The cradle of a drawout circuit breaker needs its left wall, which carries one telescopic rail. Places are (behind the front edge, above the underside), in mm.

- Base pan: M6 bolts at (21, 17) and (39, 17), M4 threads at (257, 17) and (275, 17).
- Rear beam: M4 threads at (278, 258) and (278, 280). Top bridge: at (52, 380) and (52, 415).
- Eight roller axles with 8 mm shanks, at heights 38 and 203.2, each 21, 79, 150 and 220 back.
- Rail stop M8 at (76, 147); spring catch on two M3 at (124, 170) and (124, 180).
- The breaker's grip, from 66 to 150 high, sticks out through the wall's plane and moves back to 50. The wall must carry it from below.
- Drawn out, the breaker loads the front lower axle with 1.2 kN.
- A crane lifts 300 N per wall, near the top front.
- Apart from an earth lug and the rail stop, the outside stays flush.
- Indoors; 3,000 a year.

One sheet has to place the rollers, the rail's stop and catch, and three cross members relative to each other. I cut it from 4 mm S235 by laser and fold in a 34 mm high foot at the lower front. The countersunk holes and those for the stop and the catch are made in one jig, so that their places agree.

The front edge is open from 65.8 to 152 mm high and 68 mm deep, which lets the grip through. The lower edge of this opening is a sill 0.2 mm under the grip, so the breaker can't nose down as it goes in. The sill's first 12 mm slope up by 2.5 mm to lead the grip on.

Six M4 holes are countersunk from outside. The eight axle holes have a 1 mm countersink, which takes the riveted ends flush and leaves 3 mm of straight hole. The two front pan holes are plain, 6.6 mm, because their bolts also hold the earth lug.

A 22 mm eye at the top front takes the crane's hook. Four windows pierce the sheet.

CAD program (FreeCAD, mm):

```python
"""Left wall."""

import math
import FreeCAD as App
import Part
from FreeCAD import Vector


def rect(u0, u1, v0, v1, r=0):
    return [(u0, v0, r), (u1, v0, r), (u1, v1, r), (u0, v1, r)]


SIDES = (-1, 1)
PLAY = 0.2  # between the rail and its upper rollers
SLIP = 0.1  # by which an axle's hole is wider than its shank
CLEAR = {3: 3.4, 4: 4.5, 5: 5.5, 6: 6.6}  # clearance holes by thread; screws that have no lock washer or jam nut go in with thread glue
SUNK_HEAD = 2.24  # diameters across a countersunk head, ISO 10642
RIVET_SINK = 1  # depth of the countersink that a rivet is set flush in
CRADLE_DEPTH = 295
CRADLE_H = 430
WALL_X, SHEET, SILL_Z = 141.5, 4, 65.8  # from test to connected the rails' grips ride on the sills, so that the breaker does not nose down
WALL_OUTLINE = [(8, 0), (233, 0), (233, 6, 2), (249, 6, 2), (249, 0), (CRADLE_DEPTH, 0, 2), (CRADLE_DEPTH, 346, 6), (168, 346, 6), (146, 384, 20), (132, CRADLE_H, 8),
                (0, CRADLE_H, 8), (0, 152, 2), (68, 152, 3), (68, SILL_Z, 3), (12, SILL_Z, 20), (0, SILL_Z - 2.5, 2), (0, 38, 2), (12, 38, 1.5), (12, 34, 1.5), (8, 34)]
WALL_WINDOWS = [rect(120, 207, 277, 326, 3), rect(60, 74, 248, 284, 6), rect(119, 124, 220, 266, 2), rect(60, 68, 396, 404, 1)]
LIFTING_EYE, LIFTING_EYE_D, WALL_HOLE, WALL_HOLE_D = (22, 410), 22, (13, 159), 5
FOOT_X, FOOT_H = 127, 34
LUG_Y = 30
PAN_SCREW_Y, PAN_SCREW_Z, PAN_SCREW_STEP = (LUG_Y, 266), 17, 9
PAN_SCREWS = [(y + s * PAN_SCREW_STEP, PAN_SCREW_Z) for y in PAN_SCREW_Y for s in SIDES]
BEAM_SCREWS = [(278, 258), (278, 280)]
BRIDGE_SCREWS = [(52, 380), (52, 415)]
WALL_SCREWS = [*PAN_SCREWS[2:], *BEAM_SCREWS, *BRIDGE_SCREWS]  # flush with the walls
OUTER_Z = (46, 195)
TREAD_D = 16
STUDS = [(y, z) for z in (OUTER_Z[0] - TREAD_D / 2, OUTER_Z[1] + TREAD_D / 2 + PLAY) for y in (21, 79, 150, 220)]
RAIL_STOP = (76, 147)
RAIL_STOP_D = 8
RAIL_STUD = 8  # shank
CATCH_Z = 175
CATCH_SCREWS = [(124, -5), (124, 5)]
RIGHT = Vector(1, 0, 0)
UP = Vector(0, 0, 1)


def outline(points):
    """A face through corners (u, v) or (u, v, radius)."""
    runs = []
    for before, here, after in zip([points[-1], *points], points, [*points[1:], points[0]]):
        at = Vector(here[0], here[1], 0)
        r = here[2] if len(here) > 2 else 0
        if r:
            back = (Vector(before[0], before[1], 0) - at).normalize()
            onward = (Vector(after[0], after[1], 0) - at).normalize()
            half = back.getAngle(onward) / 2
            reach = r / math.tan(half)
            crown = at + (back + onward).normalize() * (r / math.sin(half) - r)
            runs.append([at + back * reach, crown, at + onward * reach])
        else:
            runs.append([at])
    edges = []
    for run, following in zip(runs, [*runs[1:], runs[0]]):
        if len(run) > 1:
            edges.append(Part.Arc(*run).toShape())
        edges.append(Part.LineSegment(run[-1], following[0]).toShape())
    return Part.Face(Part.Wire(edges))


def plate(points):
    """The thickness of the wall, through corners (y, z) or (y, z, radius)."""
    face = outline(points)
    face.Placement = App.Placement(Vector(-SHEET, 0, 0), App.Rotation(Vector(1, 1, 1), 120))
    return face.extrude(RIGHT * SHEET)


def bores(d, *centres):
    return [Part.makeCylinder(d / 2, SHEET, Vector(-SHEET, y, z), RIGHT) for y, z in centres]


def sinks(d, mouth, centres):
    """Countersinks of 90 degrees in the outer face, for holes d across."""
    depth = (mouth - d + SLIP) / 2
    return [Part.makeCone(mouth / 2, mouth / 2 - depth, depth, Vector(-SHEET, y, z), RIGHT) for y, z in centres]


wall = plate(WALL_OUTLINE)
wall = wall.cut([plate(window) for window in WALL_WINDOWS])
wall = wall.cut([
    *bores(LIFTING_EYE_D, LIFTING_EYE),
    *bores(WALL_HOLE_D, WALL_HOLE),
    *bores(CLEAR[6], *PAN_SCREWS[:2]),
    *bores(RAIL_STOP_D, RAIL_STOP),
    *bores(3, *[(y, CATCH_Z + z) for y, z in CATCH_SCREWS]),
    *bores(RAIL_STUD + SLIP, *STUDS),
    *bores(CLEAR[4], *WALL_SCREWS),
])
wall = wall.cut([
    *sinks(RAIL_STUD + SLIP, RAIL_STUD + 2 * RIVET_SINK, STUDS),
    *sinks(CLEAR[4], 4 * SUNK_HEAD, WALL_SCREWS),
])

# foot, bent from the wall with an inside radius of one thickness
foot_end = WALL_X - FOOT_X
foot = outline([(-SHEET, 10), (-SHEET, 0, 2 * SHEET), (foot_end, 0), (foot_end, SHEET), (0, SHEET, SHEET), (0, 10)]).extrude(UP * FOOT_H)

result = wall.fuse(foot).removeSplitter()
Part.show(result)
```
